A 107 kg cleaning robot trails on two swivel casters, and this part carries both of them under the 4 mm steel floor of its chassis. Measured from the point midway between the swivel axes on that floor's underside, with x across and y rearward, the floor has 5.5 mm holes at x ±60, y −15 and at x ±135, y 0; each caster's top plate, 58 mm square with 5.5 mm holes on a 44 mm square, is centred at x ±135, y 0 and lies 35 mm lower, and a lamp hangs at that same lower level from 4.5 mm holes at x ±72, y 8. Allow 400 N upward at each caster, splashes from a wet floor, and room out to x ±200; 1,500 are needed a year.

The casters sit 35 mm below the chassis floor, so a 60 × 30 × 4 mm box tube under a 60 × 5 mm flat bar fills the gap, carries both and stiffens the floor between them. Tube and bar are sawn to 336 mm from S235, with no welding, and powder coated against the wet.

A 60 × 35 mm tube would need no bar, but it is not a usual stock size: mills and stockists offer 60 × 30 and 60 × 40 mm, and 1,500 beams take only about 504 m a year, which is little for a special rolling. The bar makes up the missing 5 mm. It is a piece of its own, asked of the chassis floor's designer: 336 × 60 × 5 mm, loose between tube and floor, with 5.5 mm holes at x ±60, y −15 and at x ±135, y 0 for the four chassis screws that clamp it. The program builds the tube alone, with its top 5 mm below the floor. The four screws must be M5 × 16, which is asked of the same designer: they pass the 2 mm battery tray, the 4 mm floor and the bar, and still go right through the tube's wall, where M5 × 12 would reach only 1 mm into it.

Strength is not the limit. Even 800 N in the middle of the 270 mm between casters gives 54 N m on a section modulus of about 5,700 mm³ for the tube alone, or about 9.5 MPa. The 4 mm wall is there for the threads: M5 gets five turns in it, so no nuts are needed inside a closed tube.

The 60 mm width follows from the casters' 44 mm hole pattern. An M5 hole at 22 mm ends at 24.5 mm, just inside the side wall's inner face at 26 mm. Four M5 holes in the tube's top take the chassis screws; eight M5 and two M4 holes below take casters and lamp.

CAD program (CadQuery, mm):

```python
"""Caster beam: a box tube. A loose flat bar, a piece of its own, lies on it. The origin lies halfway up the two together, 17.5 mm below the floor's underside; z points up."""

import cadquery as cq

SIDES = (1, -1)  # left, right


def left_and_right(spots):
    return [(s * x, y) for s in SIDES for x, y in spots]


CASTER_X = 135
CASTER_Y = 266
CASTER_PITCH = 44
BEAM_W, BEAM_H, BEAM_HALF, BEAM_WALL, BEAM_R = 60, 35, 168, 4, 5  # the height is that of tube and bar together
BAR_T = 5  # room for the flat bar between tube and floor
TUBE_H, TUBE_Z = BEAM_H - BAR_T, -BAR_T / 2  # the tube's height, and its middle
BEAM_SCREWS = left_and_right([(60, CASTER_Y - 15), (135, CASTER_Y)])
CASTER_SCREWS = left_and_right(
    [(CASTER_X + a * CASTER_PITCH / 2, CASTER_Y + b * CASTER_PITCH / 2) for a in SIDES for b in SIDES]
)
LAMP_SCREWS = left_and_right([(72, CASTER_Y + 8)])
BEAM_HOLES = [(5, BEAM_SCREWS, 1), (5, CASTER_SCREWS, -1), (4, LAMP_SCREWS, -1)]  # thread, places, top or bottom

bore = (
    cq.Workplane("XY", origin=(0, 0, TUBE_Z))
    .box(2 * BEAM_HALF, BEAM_W - 2 * BEAM_WALL, TUBE_H - 2 * BEAM_WALL)
    .edges("|X")
    .fillet(BEAM_R - BEAM_WALL)
)
part = (
    cq.Workplane("XY", origin=(0, 0, TUBE_Z))
    .box(2 * BEAM_HALF, BEAM_W, TUBE_H)
    .edges("|X")
    .fillet(BEAM_R)
    .cut(bore)
)

for d, spots, z in BEAM_HOLES:
    holes = (
        cq.Workplane("XY", origin=(0, -CASTER_Y, TUBE_Z + z * TUBE_H / 2))
        .pushPoints(spots)
        .circle(d / 2)
        .extrude(-z * (BEAM_WALL + 1))
    )
    part = part.cut(holes)

result = part
```
